Batteries in a small boat are reached through openings in its sloping deck. This lid closes one of them against rain and spray, and comes off by hand. Datum: the deck's sloping surface, at the middle of the opening.

- A raised rim surrounds the opening: 59 x 124 mm outside, 3 mm wide, 3 mm high, outer corners of 4.5 mm radius.
- A sponge ring in the lid seals on the rim's top. It is 2 mm thick and should be squeezed to 1.3 mm, where it pushes back at 30 kPa.
- Two M4 threads lie flush in the deck on the long axis, 76 mm each side of the middle. Hand knobs with M4 bolts clamp the lid there; their necks are 11.5 mm across.
- Wiring comes up to 13 mm below the surface.
- The lid lifts straight off the slope.
- 120 a year.

The sponge presses on about 354 x 3 = 1,060 mm² of rim, so it pushes the lid up with 32 N, and only the two ends hold it down. With an ABS modulus of 2 GPa, a plain cap 2.2 mm thick with its skirt would bow about 3 mm over the 152 mm between the knobs. The sponge has only 0.7 mm of squeeze to lose. A frame under the lid, with walls 2.2 mm thick, reaches 11 mm below the deck's surface and brings the bow down to a few tenths of a millimetre. It clears the opening by 1.5 mm all round, and the wiring by 2 mm.

Feet of 8 mm under both bolts stand on the deck. They keep the sponge at 1.3 mm however hard the knobs are turned. The 65 x 130 mm skirt ends 0.5 mm above the deck, so that it never touches first. Tabs 14 mm wide carry the knobs outside the seal.

It is printed in ABS with its top on the bed, and sealed with epoxy.

CAD program (CadQuery, mm):

```python
"""Hatch. Its origin lies on the deck's slope."""

import cadquery as cq

GASKET_SET = 1.3
HATCH_W = 65
HATCH_L = 130
HATCH_TOP = 6.5
HATCH_R = 4
HATCH_RIM_W, HATCH_RIM_L, HATCH_RIM, HATCH_RIM_H, HATCH_RIM_R = 59, 124, 3, 3, 4.5
HATCH_PLAY, HATCH_LIFT = 0.3, 0.5
HATCH_FRAME_T, HATCH_FRAME_H, HATCH_FRAME_PLAY = 2.2, 11, 1.5  # stiffening frame that reaches down through the opening
KNOB_Y, TAB_W, TAB_T, TAB_BLEND = 76, 14, 4.5, 4
CLEAR = {2: 2.4, 2.5: 2.9, 3: 3.4, 4: 4.5}
BOSS_D = 8


def rounded_block(width, length, radius, bottom, height):
    return (
        cq.Workplane("XY")
        .workplane(offset=bottom)
        .rect(width, length)
        .extrude(height)
        .edges("|Z")
        .fillet(radius)
    )


tabs = (
    cq.Workplane("XY")
    .workplane(offset=HATCH_TOP - TAB_T)
    .slot2D(2 * KNOB_Y + TAB_W, TAB_W, 90)
    .extrude(TAB_T)
)
hatch = (
    rounded_block(HATCH_W, HATCH_L, HATCH_R, HATCH_TOP - TAB_T, TAB_T)
    .union(tabs)
    .edges("|Z")
    .edges(cq.selectors.BoxSelector((-TAB_W, -HATCH_L / 2 - 1, 0), (TAB_W, HATCH_L / 2 + 1, HATCH_TOP)))
    .fillet(TAB_BLEND)
    .union(rounded_block(HATCH_W, HATCH_L, HATCH_R, HATCH_LIFT, HATCH_TOP - HATCH_LIFT))
    .faces(">Z")
    .edges()
    .chamfer(0.4)
)
hatch = hatch.cut(
    rounded_block(
        HATCH_RIM_W + 2 * HATCH_PLAY, HATCH_RIM_L + 2 * HATCH_PLAY, HATCH_RIM_R, 0, HATCH_RIM_H + GASKET_SET
    )
)

inset = HATCH_RIM + HATCH_FRAME_PLAY
frame_w, frame_l = HATCH_RIM_W - 2 * inset, HATCH_RIM_L - 2 * inset
frame_h = HATCH_FRAME_H + HATCH_TOP - 1
frame = rounded_block(frame_w, frame_l, HATCH_FRAME_T + 1, -HATCH_FRAME_H, frame_h).cut(
    rounded_block(frame_w - 2 * HATCH_FRAME_T, frame_l - 2 * HATCH_FRAME_T, 1, -HATCH_FRAME_H, frame_h)
)
hatch = hatch.union(frame)

knobs = cq.Workplane("XY").pushPoints([(0, -KNOB_Y), (0, KNOB_Y)])
feet = knobs.circle(BOSS_D / 2).extrude(HATCH_TOP - 1)  # feet that set the gasket's squeeze
holes = knobs.circle(CLEAR[4] / 2).extrude(HATCH_TOP + 1)
hatch = hatch.union(feet).cut(holes)

result = hatch
```
